At the rear of a motor's stator, a part must keep twelve coils of 0.63 mm wire off the steel, hold their 24 ends and carry a connection board. From the stack's rear face, with one tooth on +x: twelve teeth 5.4 mm wide run from radius 25.1 to 33.6, slot liners stand 2.75 mm proud beside them, and 2 mm holes lie at radius 35 at 0°, 120° and 240°. The wire builds up 4 mm over each tooth between radii 25.4 and 33.25. Terminal pins, 1 mm across and 8.5 mm long, with a knurl 1.15 mm across on their lowest 2.5 mm, stand 35.05 mm out along each tooth and 4.5 mm to either side, starting at 2 mm. The board's underside is at 8.5 mm; it is 1.6 mm thick, with six 2 mm holes at radius 35.2 from 0°. The housing's bore is 76 mm, and the stack's, which must stay open for the rotor, is 47 mm; the winding may reach 146 °C, and everything is later cast in epoxy. Yearly need: 10,000.

So many small features on one ring call for moulding. PA6-GF30 V0 insulates, stays stiff under wire tension and can be heat-staked; its ageing at 146 °C remains to be tested.

A cap 3.25 mm high lies over each tooth, between the liners and 0.5 mm higher than their ends, with rounded edges for the wire. An inner horn and an outer wall, both 7.4 mm high, contain turns that reach 7.25 mm. Three pegs locate the ring in the stack.

Each terminal has a boss with a 0.99 mm seat that grips its pin by the knurl, and a 3 mm slot in the wall leads the wire to it. Six posts carry the board at 8.5 mm. Their studs pass through it and are staked into 3.4 mm heads, so the soldered joints do not carry the board. The rim is 74 mm across, 1 mm clear of the housing all round. The mould parts at the face on the stack, and the caps are cored from there to keep walls even.

The part in FreeCAD (millimetres):

```python
"""Rear insulator. It holds the terminal pins. Its studs enter the board before they do, and are heat-staked over it."""

import math
import FreeCAD as App
import Part
from FreeCAD import Vector

SLOTS = 12
TOOTH = 5.4
TOOTH_ROOT = 33.6
PEG_R, PEG_D, PEG_L = 35, 2, 3
LINER_PROUD = 2.75
INSULATOR_D, INSULATOR_T, INSULATOR_WALL, INSULATOR_H = 74, 1.5, 1.2, 7.4
CAP_H = LINER_PROUD + 0.5
CAP_PLAY = 0.05
HORN_R = 24.2
COIL_R = (25.4, 33.25)
TERMINAL_AT = (35.05, 4.5)
TERMINAL_Z = 2
TERMINAL_BOSS, TERMINAL_BOSS_H, TERMINAL_SEAT, WIRE_SLOT = 2.6, 5, 0.99, 3
POST_R, POST_D, POST_H, POSTS = 35.2, 3.4, 8.5, 6
STUD_D, STUD_PROUD, STUD_HEAD = 1.8, 2.8, (3.4, 0.7)
BOARD_T = 1.6

X, Y, Z = Vector(1, 0, 0), Vector(0, 1, 0), Vector(0, 0, 1)


def polar(radius, degrees):
    return radius * math.cos(math.radians(degrees)), radius * math.sin(math.radians(degrees))


def ring_of(radius, count, start=0):
    return [polar(radius, start + 360 * k / count) for k in range(count)]


PEG_SPOTS = ring_of(PEG_R, 3)
TOOTH_TERMINALS = [(TERMINAL_AT[0], side * TERMINAL_AT[1]) for side in (-1, 1)]
HALF_SLOT = 180 / SLOTS


def around(shape, count):
    """Copies of a shape, evenly spaced about the z axis."""
    return [shape.rotated(Vector(0, 0, 0), Z, 360 * k / count) for k in range(count)]


def corner_angle(points, k):
    """The directions from a corner to its neighbours and along its bisector, and half its angle."""
    back = (points[k - 1] - points[k]).normalize()
    ahead = (points[(k + 1) % len(points)] - points[k]).normalize()
    return back, ahead, (back + ahead).normalize(), back.getAngle(ahead) / 2


def profile(corners, origin=Vector(0, 0, 0), x_dir=X, y_dir=Y):
    """A closed outline through (x, y) or (x, y, radius) corners."""
    points = [origin + x_dir * corner[0] + y_dir * corner[1] for corner in corners]
    bends = []
    for k, (x, y, *radius) in enumerate(corners):
        if radius:
            back, ahead, inward, half = corner_angle(points, k)
            reach = radius[0] / math.tan(half)
            middle = points[k] + inward * (radius[0] / math.sin(half) - radius[0])
            bends.append((points[k] + back * reach, middle, points[k] + ahead * reach))
        else:
            bends.append((points[k],))
    edges = []
    for k, bend in enumerate(bends):
        if len(bend) == 3:
            edges.append(Part.Arc(*bend).toShape())
        edges.append(Part.LineSegment(bend[-1], bends[(k + 1) % len(bends)][0]).toShape())
    return Part.Wire(edges)


def half_section(*corners):
    """Half the section of a round piece, through (radius, z) corners."""
    return Part.Face(profile(corners, x_dir=X, y_dir=Z))


def rectangle(x, y, length, width, *radius):
    """The corners of a rectangle centred on (x, y)."""
    return [(x + i * length / 2, y + j * width / 2, *radius) for i, j in ((-1, -1), (1, -1), (1, 1), (-1, 1))]


def tapered(corners, height, taper, z=0):
    """A convex outline raised from z, drawing in by the taper in degrees."""
    inset = height * math.tan(math.radians(taper))
    points = [Vector(corner[0], corner[1], 0) for corner in corners]
    top = []
    for k, (x, y, *radius) in enumerate(corners):
        back, ahead, inward, half = corner_angle(points, k)
        point = points[k] + inward * (inset / math.sin(half))
        top.append((point.x, point.y, *[r - inset for r in radius]))
    return Part.makeLoft([profile(corners, Vector(0, 0, z)), profile(top, Vector(0, 0, z + height))], True, True)


def tooth_cap():
    """A bar over one tooth, between the ends of two liners and rounded for the wire, and the horn that keeps the turns from the bore."""
    half, horn = TOOTH / 2 - CAP_PLAY, COIL_R[0] - 0.1
    guard = tapered(rectangle((HORN_R + horn) / 2, 0, horn - HORN_R, 2 * half, 0.3), INSULATOR_H, 0.6)
    section = profile([(-half, 0), (half, 0), (half - 0.03, CAP_H, 0.5), (0.03 - half, CAP_H, 0.5)], Vector(horn - 0.5, 0, 0), Y, Z)
    bar = Part.Face(section).extrude(Vector(TOOTH_ROOT - horn + 1, 0, 0))
    return guard.fuse(bar)


def insulator_ring():
    """The ring with its caps, horns and pegs; z = 0 lies on the stack, and +z points away from it."""
    outer = TOOTH_ROOT + CAP_PLAY
    to_corner = 1 / math.cos(math.radians(HALF_SLOT))
    # outer wall on a flat rim
    rim = Part.makeCylinder(INSULATOR_D / 2, INSULATOR_T)
    wall = tapered(ring_of((outer + INSULATOR_WALL + 0.05) * to_corner, SLOTS, HALF_SLOT), INSULATOR_H, 0.8)
    bore = tapered(ring_of(outer * to_corner, SLOTS, HALF_SLOT), INSULATOR_H, -0.8)
    ring = rim.fuse(wall).cut(bore)
    ring = ring.multiFuse(around(tooth_cap(), SLOTS)).removeSplitter()
    # each cap is cored from below
    core = tapered(
        rectangle((COIL_R[0] + COIL_R[1]) / 2, 0, COIL_R[1] - COIL_R[0], TOOTH - 2 * INSULATOR_WALL, 0.6),
        CAP_H - INSULATOR_WALL, 2)
    ring = ring.cut(around(core, SLOTS))
    # pegs into the stack
    pegs = [Part.makeCone(PEG_D / 2 - 0.25, PEG_D / 2 - 0.12, PEG_L, Vector(x, y, -PEG_L)) for x, y in PEG_SPOTS]
    return ring.multiFuse(pegs).removeSplitter()


staked = True

board, (head, high) = POST_H + BOARD_T, STUD_HEAD
as_moulded = [(STUD_D / 2 + 0.05, POST_H), (STUD_D / 2 - 0.05, board + STUD_PROUD, 0.3), (0, board + STUD_PROUD)]
as_staked = [(PEG_D / 2, POST_H), (PEG_D / 2, board), (head / 2, board), (head / 2, board + high, 0.5), (0, board + high)]

# the post is rooted halfway down the rim
root = INSULATOR_T / 2
root_r = POST_D / 2 + 0.1 - 0.2 * root / POST_H
post = half_section(
    (0, root), (root_r, root), (POST_D / 2 - 0.1, POST_H), *(as_staked if staked else as_moulded)
).revolve(Vector(0, 0, 0), Z, 360)
post.translate(Vector(POST_R, 0, 0))

# posts for the board
additions = around(post, POSTS)
# for each terminal a boss, a slot in the wall for its wire, and its seat
slots, seats = [], []
for x, y in TOOTH_TERMINALS:
    boss = Part.makeCone(TERMINAL_BOSS / 2 + 0.06, TERMINAL_BOSS / 2, TERMINAL_BOSS_H, Vector(x, y, 0))
    slot = tapered(rectangle(x, y, WIRE_SLOT + 1, WIRE_SLOT), INSULATOR_H - TERMINAL_BOSS_H, -2, TERMINAL_BOSS_H)
    seat = Part.makeCylinder(TERMINAL_SEAT / 2, TERMINAL_BOSS_H - TERMINAL_Z, Vector(x, y, TERMINAL_Z))
    additions += around(boss, SLOTS)
    slots += around(slot, SLOTS)
    seats += around(seat, SLOTS)

insulator = insulator_ring().multiFuse(additions).removeSplitter()
insulator = insulator.cut(slots).cut(seats)

result = insulator.removeSplitter()
Part.show(result)
```
